Oil returning to a hydraulic tank must enter below the surface, or it foams. This tube leads it down from a port in the lid, whose boss has a 39.6 spigot flush with the lid's underside. From there the floor is 170 down, and the oil normally stands 135 deep. The tank's end wall is 57 from the port's axis; the pump draws its oil on the opposite side, so the flow should leave toward the wall. About 28 l/min comes back. The tube is always in or over hydraulic oil, at most warm. The programme takes 60 a year.

I want a slow outflow well under the surface. DN32 pipe, 42.4 x 2.6, just covers the boss's spigot, so it can be welded to the lid around it. Its 37.2 bore slows 28 l/min to 0.43 m/s.

The foot is sawn at 45 degrees, with the open side toward the end wall. That turns the oil away from the pump's side, and the slanted mouth is 1.4 times the bore's area. On the axis the cut lies 125 below the lid, 45 above the floor and 90 under the oil. The mouth's upper lip is still 69 under, and its lower tip 24 clear of the floor, so it can't be choked there.

Two saw cuts make the whole part. It is plain S235 and stays bare, because oil protects it and paint could flake into the circuit.

The model, in build123d:

```python
"""Dip tube."""

import math
from functools import cache
from build123d import *

OIL_TANK = (620, 290, 170)
DIP_TUBE = (42.4, 2.6)
DIP_Z = 45


def polygon(corners, chamfered=False):
    """A face through corners (u, v) or (u, v, size): size rounds that corner, or chamfers it."""
    points, runs = [Vector(*c[:2]) for c in corners], []
    for k, corner in enumerate(corners):
        p, size = points[k], corner[2] if len(corner) > 2 else 0
        back, on = (points[k - 1] - p).normalized(), (points[(k + 1) % len(points)] - p).normalized()
        half = math.acos(max(-1, min(1, back.dot(on)))) / 2
        if not size:
            runs.append([p])
        elif chamfered:
            runs.append([p + back * size, p + on * size])
        else:
            reach = size / math.tan(half)
            runs.append([p + back * reach, p + (back + on).normalized() * (size / math.sin(half) - size), p + on * reach])
    edges = []
    for run, following in zip(runs, runs[1:] + runs[:1]):
        if len(run) > 1:
            edges.append(Edge.make_three_point_arc(*run) if len(run) == 3 else Edge.make_line(*run))
        if (following[0] - run[-1]).length > 1e-6:
            edges.append(Edge.make_line(run[-1], following[0]))
    face = Face(Wire(edges))
    return face if face.normal_at().Z > 0 else -face


def half_section(corners):
    """The half section of a turned piece about z, from corners (diameter, z) or (diameter, z, chamfer)."""
    return polygon([(d / 2, *rest) for d, *rest in corners], chamfered=True).rotate(Axis.X, 90)


def ring_section(bore, outside, z0, z1, edge=0):
    """The half section of a plain ring or disc."""
    return half_section([(bore, z0, edge * bool(bore)), (outside, z0, edge), (outside, z1, edge), (bore, z1, edge * bool(bore))])


DIP_L = OIL_TANK[2] - DIP_Z


@cache
def make_dip_tube():
    """. It hangs from the lid, and its mitre turns the oil toward the wall at +x."""
    diameter, wall = DIP_TUBE
    with BuildPart() as tube:
        revolve(ring_section(diameter - 2 * wall, diameter, -DIP_L - diameter, 0), Axis.Z)
        split(bisect_by=Plane((0, 0, -DIP_L), z_dir=(-1, 0, 1)))
    return tube.part


result = make_dip_tube()
```
